The connector box of a pipe tool is open underneath, and this lid closes it. The opening is 152 x 46 mm. Round it runs a rebate, 172 x 64 mm with 7 mm corners and 6 mm deep, in which a foam gasket is squeezed to 1.4 mm. Eight M3 threads lie in the rebate, at 26 and 78 mm from the centre lengthwise and 27 mm crosswise. The pan heads are 2.4 mm high and must not stand out of the box, which gets dragged along the pipe. The lid also carries a circuit board on four posts, and they may not open a leak. The water outside can reach 1 bar. Only six are needed a year.

A flat plate is enough, laser cut from 316 and tumbled. It measures 171 x 63 mm with 7 mm corners, so it drops into the rebate with 0.5 mm of play all round.

The depth sets the thickness. With 1.4 mm of gasket and 2 mm of steel, 2.6 mm of the rebate is left, and the 2.4 mm heads stay inside. A 3 mm lid would push them out.

At 1 bar, a strip spanning the 54 mm between the screw lines bends with 0.1 x 54² / 8 = 36 N·mm per millimetre of length. In 2 mm of steel that is 55 MPa, which 316 takes easily.

The only holes are the eight for the screws, 3.4 mm each. The board's posts can be stud-welded to the inner face, which weldable stainless allows, so nothing pierces the sealed area.

The model, in build123d:

```python
"""Box lid."""

from build123d import *

SHEET = 2
CLEARANCE = {3: 3.4, 4: 4.5, 5: 5.5, 6: 6.6, 8: 8.4}
BOX_REBATE = (172, 64, 6, 7)
LID_SCREW_XS = (-78, -26, 26, 78)
LID_SCREW_Y = 27
LID_PLAY = 0.5
LID_SCREWS = [(x, y * LID_SCREW_Y) for x in LID_SCREW_XS for y in (1, -1)]


def lid_sketch():
    with BuildSketch() as lid:
        RectangleRounded(BOX_REBATE[0] - 2 * LID_PLAY, BOX_REBATE[1] - 2 * LID_PLAY, BOX_REBATE[3])
        with Locations(*LID_SCREWS):
            Circle(CLEARANCE[3] / 2, mode=Mode.SUBTRACT)
    return lid.sketch


with BuildPart() as lid:
    extrude(lid_sketch(), SHEET)

result = lid.part
```
